- Joins a skateboard's steering arm to the deck; 100,000 a year.
- Datum: the deck's underside above the axle. x runs toward the board's end, z up.
- Deck: flat for 58 mm across and up to x = 33. Four 4.83 mm screws at x = -37.0 and 17.0, y = ±20.64. Their nuts, 9.5 mm across flats, need a socket 14 mm wide.
- Kingpin: a 9.53 mm shank that leaves the plate at x = -27, z = -21, its top leaning 14° toward the middle. Head 15 mm across and 4.5 high, with a splined band 10 mm long and 9.88 mm across its tips under it. It must not turn or touch the deck.
- Pivot cup: soft, 16.3 mm outside, with a 118° point; to be held squeezed by 0.3 mm. It surrounds a ball centred at x = 15, z = -10, on an axis whose top leans 14° toward the end. Its mouth is 6 mm below the ball and its shoulder 3.5 mm above.
- Loads: 2.5 kN across the kingpin, 15.7 mm below the plate; 1.1 kN sideways on the ball.
- Wet, gritty streets.

Two slanted holes in one stiff, hollow part, 100,000 times a year, call for a die casting in aluminium A380. It draws straight, with 3° draft, and the holes are finished in a jig.

- **Flange:** 75 × 56 × 5 mm, inside the deck's flat strip.
- **Body:** 24 mm wide, which leaves a socket room on all four nuts.
- **Kingpin boss:** 12 mm thick, a little longer than the 10 mm spline. The hole is 9.6 mm: the shank passes and only the splines grip. The head sits in a hollow that opens toward the deck, and stays more than 3 mm below it.
- **Socket:** 16 mm across, to squeeze the cup, with a drill point to match the cup's. Just inside its mouth, about 2.5 mm of wall remains on the outer side.

More hollows under the valley and beside the socket keep the walls near 3 mm, so the casting cools evenly. Both holes have a 0.5 mm lead-in for pressing.

The part in FreeCAD (millimetres):

```python
"""Baseplate."""

import FreeCAD as App
import Part
from FreeCAD import Vector
from math import radians, tan

HOLES_X, HOLES_Y, HOLES_AT, HOLE_D = 53.98, 41.28, -10, 5.1  # standard 2 1/8 x 1 5/8 inch truck pattern
AXLE_DROP = 53
RAKE = 14  # kingpin and stem lean this far from upright, opposite ways
SEAT = Vector(-27, 0, -21)
BALL = Vector(15, 0, -10)  # centre of the pivot ball
DRAFT = 3
FLANGE_L, FLANGE_T, FLANGE_AT, FLANGE_R = 75, 5, -8, 4
FLANGE_W, BODY_W, WALL = 56, 24, 3
BOSS_REACH, SOCKET_REACH, VALLEY_R, CAST_R, LEDGE = 10, 10.5, 12, 1, 1.6
BOSS_T, SOCKET_D, SOCKET_DEPTH, SOCKET_SINK, RELIEF, LEAD_IN = 12, 16, 9.5, 6, 3.5, 0.5
HEAD_D = 15
KINGPIN_HOLE = 9.6
KINGPIN = App.Placement(SEAT, App.Rotation(Vector(0, 1, 0), -RAKE))
SOCKET = App.Placement(BALL, App.Rotation(Vector(0, 1, 0), RAKE))
TRUCK_HOLES = [(HOLES_AT + i * HOLES_X / 2, j * HOLES_Y / 2) for i in (-1, 1) for j in (-1, 1)]


def side_view(place, x, z):
    """A point of a slanted frame, as seen from the side."""
    return place.multVec(Vector(x, 0, z))


def socket_shape():
    """The drilled socket about the pivot ball's centre, with the drill's 118 degree point and a lead-in at its mouth."""
    r, floor = SOCKET_D / 2, SOCKET_DEPTH - SOCKET_SINK
    profile = Part.makePolygon([
        Vector(0, 0, -SOCKET_SINK - 2 * LEAD_IN),
        Vector(r + LEAD_IN, 0, -SOCKET_SINK - 2 * LEAD_IN),
        Vector(r + LEAD_IN, 0, -SOCKET_SINK),
        Vector(r, 0, -SOCKET_SINK + LEAD_IN),
        Vector(r, 0, floor),
        Vector(0, 0, floor + r / tan(radians(59))),
        Vector(0, 0, -SOCKET_SINK - 2 * LEAD_IN),
    ])
    return Part.Face(profile).revolve(Vector(0, 0, 0), Vector(0, 0, 1), 360)


def drafted_block(points, width):
    """A side profile that hangs from the deck and narrows downward, with round edges."""
    profile = Part.Face(Part.makePolygon(points + points[:1]))
    block = profile.translated(Vector(0, -width, 0)).extrude(Vector(0, 2 * width, 0))
    for valley in points[2:-2]:
        edges = [e for e in block.Edges if e.CenterOfMass.distanceToPoint(valley) < 1e-4]
        block = block.makeFillet(VALLEY_R, edges)
    top, bottom = width / 2, width / 2 - AXLE_DROP * tan(radians(DRAFT))
    section = Part.makePolygon([
        Vector(-FLANGE_L, -top, 0),
        Vector(-FLANGE_L, top, 0),
        Vector(-FLANGE_L, bottom, -AXLE_DROP),
        Vector(-FLANGE_L, -bottom, -AXLE_DROP),
        Vector(-FLANGE_L, -top, 0),
    ])
    draft = Part.Face(section).extrude(Vector(2 * FLANGE_L, 0, 0))
    block = block.common(draft)
    return block.makeFillet(CAST_R, [e for e in block.Edges if e.CenterOfMass.z < points[0].z - 1e-3])


def flange_outline(depth):
    """The flange's rounded rectangle at a depth below the deck."""
    r = FLANGE_R - depth * tan(radians(DRAFT))
    x, y = FLANGE_L / 2 - FLANGE_R, FLANGE_W / 2 - FLANGE_R
    corners = [
        Part.makeCircle(r, Vector(FLANGE_AT + i * x, j * y, -depth), Vector(0, 0, 1), angle, angle + 90)
        for i, j, angle in ((1, 1, 0), (-1, 1, 90), (-1, -1, 180), (1, -1, 270))
    ]
    edges = []
    for corner, following in zip(corners, corners[1:] + corners[:1]):
        edges += [corner, Part.makeLine(corner.Vertexes[-1].Point, following.Vertexes[0].Point)]
    return Part.Wire(edges)


inner, outer = (Vector(FLANGE_AT + s * (FLANGE_L / 2 - LEDGE), 0, -FLANGE_T) for s in (-1, 1))
boss, socket = side_view(KINGPIN, -BOSS_REACH, 0), side_view(SOCKET, SOCKET_REACH, -SOCKET_SINK)
slope = tan(radians(RAKE))
valley = boss + Vector(1, 0, slope) * ((socket.x - boss.x + (socket.z - boss.z) / slope) / 2)
head_seat = [side_view(KINGPIN, x, BOSS_T) for x in (-HEAD_D / 2 - 1.5, HEAD_D)]
floor = [side_view(KINGPIN, HEAD_D / 2 + 0.5, WALL), valley + Vector(-CAST_R, 0, WALL - CAST_R * slope)]
relief = [Vector(outer.x - x, 0, -RELIEF) for x in (1.5 + WALL, 1.5)]

flange = Part.makeLoft([flange_outline(0), flange_outline(FLANGE_T)], True, True)
plate = flange.fuse(drafted_block([inner, boss, valley, socket, outer], BODY_W))
plate = plate.makeFillet(0.6, [e for e in plate.Edges if abs(e.CenterOfMass.z + FLANGE_T) < 1e-3])

# Hollows for the kingpin's head, under the valley and beside the socket's floor
for (a, b), lean in ((head_seat, RAKE), (floor, DRAFT), (relief, 45)):
    mouth = a.x + a.z * tan(radians(lean)), b.x - b.z * tan(radians(DRAFT))
    plate = plate.cut(drafted_block([Vector(mouth[0], 0, 0), a, b, Vector(mouth[1], 0, 0)], BODY_W - 2 * WALL))

for x, y in TRUCK_HOLES:
    plate = plate.cut(Part.makeCylinder(HOLE_D / 2, FLANGE_T, Vector(x, y, -FLANGE_T)))

sink_r = KINGPIN_HOLE / 2 + LEAD_IN
kingpin_hole = Part.makeCylinder(KINGPIN_HOLE / 2, BOSS_T + 1, Vector(0, 0, -1))
kingpin_hole = kingpin_hole.fuse(Part.makeCone(0, sink_r, sink_r, Vector(0, 0, BOSS_T - sink_r)))
kingpin_hole.Placement = KINGPIN
plate = plate.cut(kingpin_hole)

socket_hole = socket_shape()
socket_hole.Placement = SOCKET
plate = plate.cut(socket_hole)

result = plate.removeSplitter()
Part.show(result)
```
